Below the nose of a small robot vehicle there is an opening through which spray would reach the steering. A cover is wanted for it. Measure from the underside of the nose's ledge, on the middle plane, at the line of its two screws.
- The ledge has two M5 threads, 40 mm to each side, open from below.
- The nose's lower edge is 48 mm ahead of the screw line and 144 mm wide.
- The bumper's top lies 85 mm down and must come off without touching the cover.
- On each side a body panel slopes from 122 mm out and 25 mm down to 193 mm out and 18 mm up. Leave a small gap under it.
- Between the nose and each body panel sits a headlamp. Its lower edge falls from the nose's corner to the panel's inner end, and lies 48 to 25 mm ahead of the screw line.
- A hand may push on the lower edge with 50 N.
- Outdoors, visible, 200 a year.

One piece of 2 mm 5052 sheet, laser-cut and bent three times, covers the opening without tooling. It is light, and is powder coated because it shows.

The middle face is 144 mm wide like the nose above. It starts 13 mm behind the nose's edge, so the nose overhangs the joint and sheds water over it. It drops 69 mm, leaning backward, and ends 16 mm above the bumper. That slot stays open and grows to 37 mm under the wings, so the steering must still bear some spray.

A wing on each side folds back toward the body panel. Its upper edge runs level behind the headlamp and then follows the panel's slope. The gap under the slope is about 3 mm at the wing's front face and 1.9 mm at its rear face, which sets the edge's height. With the edge 1.5 mm higher, only 0.6 mm would be left there, and a ledge fold that is 1° out would close it; now such a fold leaves 1.2 mm. The narrowest gap is 1.8 mm, beside the panel's inner end.

The top folds back into a ledge 120 mm wide with two 5.5 mm holes for the screws. The push on the lower edge bends this fold by 50 N × 69 mm = 3.5 N·m: 3450 / 80 mm³ = 43 MPa, well within the sheet's strength. The ledge pries on its rear edge, 10 mm behind the screws, and pulls each of them with 3450 / 10 / 2 = 173 N. An M5 screw bears many times that, so two are enough.

The part in CadQuery (millimetres):

```python
"""Chin, drawn about the vehicle's origin, with -x ahead and z up. The brief's datum lies at (-482, 0, 256)."""

from math import atan2, degrees, radians, tan
import cadquery as cq

SIDES = -1, 1
X = cq.Vector(1, 0, 0)
Z = cq.Vector(0, 0, 1)
SKIN, PLATE = 2, 3  # this part's sheet; a thicker one that only sets how deep holes are cut
CLEAR = {3: 3.4, 4: 4.5, 5: 5.5, 6: 6.6, 8: 8.4}  # clearance holes
JOWL_Y = 122
JOWL_Z = 231
FACE_BOTTOM = (-530, 256)
NOSE_HALF = 72
CHIN_TOP_X, CHIN_BOTTOM, CHIN_WING, CHIN_SCREW, CHIN_LEDGE = -517, (-495, 187), (155, 249), (-482, 40), -472


def plane_through(a, b, c, toward):
    normal = (b - a).cross(c - a).normalized()
    normal = normal if normal.dot(toward) > 0 else -normal
    return cq.Plane(origin=a, xDir=Z.cross(normal), normal=normal)


def on_plane(plane, y, z, out=0):
    """The point at y and z that stands so far out of a plane."""
    n, o = plane.zDir, plane.origin
    return cq.Vector(o.x + (out - n.y * (y - o.y) - n.z * (z - o.z)) / n.x, y, z)


def reflected(v):
    return cq.Vector(v.x, -v.y, v.z)


def mirrored(points):
    """The outline that these points make with their mirror images across the middle plane."""
    return [*points, *(reflected(p) for p in reversed(points))]


def flat_face(corners):
    return cq.Face.makeFromWires(cq.Wire.makePolygon(corners, close=True))


def inset(corners, backs):
    """A flat outline whose edge k is moved inward by backs[k]."""
    normal, moved = winding(corners), []
    for k, corner in enumerate(corners):
        before, after = (corner - corners[k - 1]).normalized(), (corners[(k + 1) % len(corners)] - corner).normalized()
        turn = normal.cross(before).dot(after)
        shift = after * backs.get((k - 1) % len(corners), 0) - before * backs.get(k, 0)
        moved.append(corner + shift * (1 / turn))
    return moved


def winding(corners):
    return sum((a.cross(b) for a, b in zip(corners, corners[1:] + corners[:1])), cq.Vector()).normalized()


def folded(t, outside, base, *flanges):
    """Sheet t thick, folded through faces that are given by the sharp corners of their outside.

    A flange is (number of the face that it hangs on, corners), with its first two corners on that face's edge. The base is face 0.
    """
    radius = t
    faces = [base if winding(base).dot(outside) > 0 else base[::-1]]
    backs, bends = [{}], []
    for parent, corners in flanges:
        host = faces[parent]
        edges = list(zip(host, host[1:] + host[:1]))
        middle = cq.Vertex.makeVertex(*((corners[0] + corners[1]) * 0.5).toTuple())
        k = min(range(len(host)), key=lambda i: cq.Edge.makeLine(*edges[i]).distance(middle))
        along = (edges[k][1] - edges[k][0]).normalized()
        faces.append(list(corners) if (corners[1] - corners[0]).dot(along) < 0 else [corners[1], corners[0], *corners[:1:-1]])
        turn = degrees(atan2(winding(host).cross(winding(faces[-1])).dot(along), winding(host).dot(winding(faces[-1]))))
        reach = radius + t if turn > 0 else -radius
        backs[parent][k] = reach * tan(radians(turn / 2))
        backs.append({0: backs[parent][k]})
        bends.append((parent, k, along, turn, reach))
    normals, faces = [winding(f) for f in faces], [inset(f, b) for f, b in zip(faces, backs)]
    strips = []
    for child, (parent, k, along, turn, reach) in enumerate(bends, 1):
        host, flange, ends = faces[parent], faces[child], []
        for i, j, inward, beside, next_to in ((k, 1, along, k - 1, 1), (k + 1, 0, -along, k + 1, len(flange) - 1)):
            i, beside = i % len(host), beside % len(host)
            step = (flange[j] - host[i]).dot(inward)
            ends.append(host[i] + inward * max(step, 0))
            if step < 0 and next_to not in backs[child]:  # free edges run out flush with the bend's ends
                flange[j] = flange[j] - inward * step
            elif 0 < step < 2 * t and beside not in backs[parent]:
                host[i] = ends[-1]
        n = normals[parent]
        centre = ends[0] - n * reach
        strip = flat_face([*ends, ends[1] - n * t, ends[0] - n * t])
        strips.append((strip, centre, centre + (along if turn > 0 else -along), abs(turn)))
    walls = [cq.Solid.extrudeLinear(flat_face(corners), n * -t) for corners, n in zip(faces, normals)]
    rounds = [cq.Solid.revolve(strip, turn, start, end) for strip, start, end, turn in strips]
    sheet = cq.Workplane(obj=walls[0])
    for piece in rounds + walls[1:]:
        sheet = sheet.union(cq.Workplane(obj=piece))
    return sheet


def make_chin():
    top, bottom = cq.Vector(CHIN_TOP_X, -NOSE_HALF, FACE_BOTTOM[1]), cq.Vector(CHIN_BOTTOM[0], -NOSE_HALF, CHIN_BOTTOM[1])
    cheek = plane_through(top, bottom, cq.Vector(-452, -CHIN_WING[0], CHIN_WING[1]), -X)
    start = top + (bottom - top) * 0.1
    wing = [start, bottom, *(on_plane(cheek, -y, z) for y, z in ((128, 200), (140, 208), (CHIN_WING[0], CHIN_WING[1] - 2.5), (JOWL_Y - 2, JOWL_Z - 4.5), (JOWL_Y - 5, start.z)))]  # the sheet's rear face comes nearest to the body panel
    ledge = NOSE_HALF - 12
    ledge_corners = [cq.Vector(x, y, top.z) for x, y in ((top.x, -ledge), (top.x, ledge), (CHIN_LEDGE, ledge), (CHIN_LEDGE, -ledge))]
    return (
        folded(SKIN, -X, mirrored([top, bottom]), (0, wing), (0, [reflected(p) for p in wing]), (0, ledge_corners))
        .copyWorkplane(cq.Workplane("XY", origin=(CHIN_SCREW[0], 0, top.z)))
        .pushPoints([(0, s * CHIN_SCREW[1]) for s in SIDES])
        .hole(CLEAR[5], PLATE + 1)
    )


result = make_chin()
```
